The body of a sealed electric motor grips the stator, lines up both end pieces and carries the stator's heat away. From its front face, the front piece enters with a 7.5 mm pilot for a Ø108 bore and four M6 × 16 screws on Ø128 at 30° and every 90°, which reach 11.5 mm in, the Ø110.18 steel stator lies from 23 to 88 mm and must stay gripped to 135 °C, with a 4.4 mm notch underneath for an M4 set screw, two M20 × 1.5 cable glands, 24 across flats, stand on top at 111 mm and 32 mm apart, and at 133 mm the rear piece enters a Ø111 bore, with four M5 × 12 screws on Ø128 at 60° and every 90°, which reach 8.2 mm in. Each end piece's pilot seals in its bore with a 2 mm O-ring, whose groove starts 2.5 mm in from the joint face. Four machine bolts on Ø165 at 45° need a Ø25 socket from behind, nothing may pass 100 mm from the axis, and 5,000 are made a year.

Everything outside is the same along the whole length, which suits an extrusion: 6063-T6, sawn 1 mm long, turned to 133 mm on both end faces so that the end pieces seat square, then bored, drilled and tapped. The section is 124 mm across flats. Notched corners leave about 18.6 mm from each machine bolt's axis to the notch sides, so the socket passes. The eight lobes beside the notches hold the four M6 and four M5 threads, each tapped 13 mm deep. The top flat seats both glands.

The stator's seat is Ø110 JS7, 0.18 mm under the stator. At the worst tolerances 0.145 mm is left, which aluminium loses against steel about 115 K above room temperature, so it still grips at 135 °C. A shoulder at 23 mm stops the stator. The rear bore is Ø111, so the stator passes it freely. All three bores are cut in one chucking and so share an axis. Over the stator the wall is 7 mm at the flats and about 6.3 mm at the notches.

The part in CadQuery (millimetres):

```python
"""Housing. z = 0 is its front face, it runs back toward -z, and +y is up.

STACK_DEPTH and GLAND_DEPTH count from the motor's mounting face, which lies FLANGE_T ahead of the front face.
"""

import math
import cadquery as cq

FLANGE_T = 12
BODY, FLAT_W, NOTCH_ROOT, LOBE_R, NOTCH_R = 124, 78, 42, 7, 8
HOUSING_L = 133
SEAM = 0.4
FRONT_BORE, REAR_BORE = 108, 111
SCREW_CIRCLE, FRONT_ANGLE, REAR_ANGLE = 128, 30, 60
FRONT_SCREW = 6
REAR_SCREW = 5
TAPPED, DRILLED = 13, 17
TAP_DRILL = {4: 3.3, 5: 4.2, 6: 5, 20: 18.5}
GLAND_THREAD = 20
GLAND_SPACING = 32
GLAND_DEPTH = 123
SHEET, SHEETS, STACK_DEPTH = 0.5, 130, 35
STACK = SHEET * SHEETS
STACK_END = STACK_DEPTH + STACK
STATOR_D = 110
STATOR_SCREW = 4


def tan(degrees):
    return math.tan(math.radians(degrees))


def revolved(points):
    """A solid turned about the z axis from (r, z) corners."""
    return cq.Workplane("XZ").polyline(points).close().revolve(360, (0, 0, 0), (0, 1, 0))


def drilled(d, depth, thread, tapped):
    """A blind tapped hole down from z = 0, with the drill's point and the thread's major diameter."""
    mouth = [(thread / 2, 0), (thread / 2, -tapped), (d / 2, -tapped)]
    return revolved([(0, 0), *mouth, (d / 2, -depth), (0, -depth - d / 2 * tan(31))])


def body_corners():
    """The body's outline as (x, y), counter-clockwise: four flats and four notches."""
    quarter = [(BODY / 2, FLAT_W / 2), (NOTCH_ROOT, NOTCH_ROOT), (FLAT_W / 2, BODY / 2)]
    return [(c * x - s * y, s * x + c * y) for c, s in ((1, 0), (0, 1), (-1, 0), (0, -1)) for x, y in quarter]


def housing_bore():
    """(r, z) from the rear mouth to the front one: pilot bore, stator seat, shoulder, pilot bore."""
    rear, seat, front = REAR_BORE / 2, STATOR_D / 2, FRONT_BORE / 2
    shoulder, seat_end = FLANGE_T - STACK_DEPTH, FLANGE_T - STACK_END - 3
    return [(rear + 0.6, -HOUSING_L), (rear, -HOUSING_L + 1.5), (rear, seat_end - 2), (seat, seat_end), (seat, shoulder),
            (front, shoulder), (front, -1.5), (front + 0.6, 0)]


def screw_holes(plane, angle, screw):
    """Four tapped holes on the screw circle, sunk against the plane's normal."""
    hole = drilled(TAP_DRILL[screw], DRILLED, screw, TAPPED).val()
    return (
        cq.Workplane(plane)
        .polarArray(SCREW_CIRCLE / 2, angle, 360, 4)
        .eachpoint(lambda loc: hole.moved(loc), True)
    )


notches = cq.selectors.BoxSelector(
    (-NOTCH_ROOT - 1, -NOTCH_ROOT - 1, -HOUSING_L), (NOTCH_ROOT + 1, NOTCH_ROOT + 1, 0)
)
housing = (
    cq.Workplane("XY")
    .polyline(body_corners())
    .close()
    .extrude(-HOUSING_L)
    .edges(notches)
    .fillet(NOTCH_R)
    .edges("|Z and (<X or >X or <Y or >Y)")
    .fillet(LOBE_R)
    .faces("<Z")
    .edges()
    .chamfer(SEAM)
)
housing = housing.cut(revolved([(0, -HOUSING_L), *housing_bore(), (0, 0)]))

front = cq.Plane((0, 0, 0), (1, 0, 0), (0, 0, 1))
rear = cq.Plane((0, 0, -HOUSING_L), (1, 0, 0), (0, 0, -1))
housing = housing.cut(screw_holes(front, FRONT_ANGLE, FRONT_SCREW))
housing = housing.cut(screw_holes(rear, -REAR_ANGLE, REAR_SCREW))

glands = (
    cq.Workplane("XZ", origin=(0, 0, FLANGE_T - GLAND_DEPTH))
    .rarray(GLAND_SPACING, 1, 2, 1)
    .circle(GLAND_THREAD / 2)
    .extrude(-BODY / 2)
)
# tapped for the set screw that keys the stator
set_screw = (
    cq.Workplane("XZ", origin=(0, 0, FLANGE_T - STACK_DEPTH - STACK / 2))
    .circle(STATOR_SCREW / 2)
    .extrude(BODY / 2)
)

result = housing.cut(glands).cut(set_screw)
```
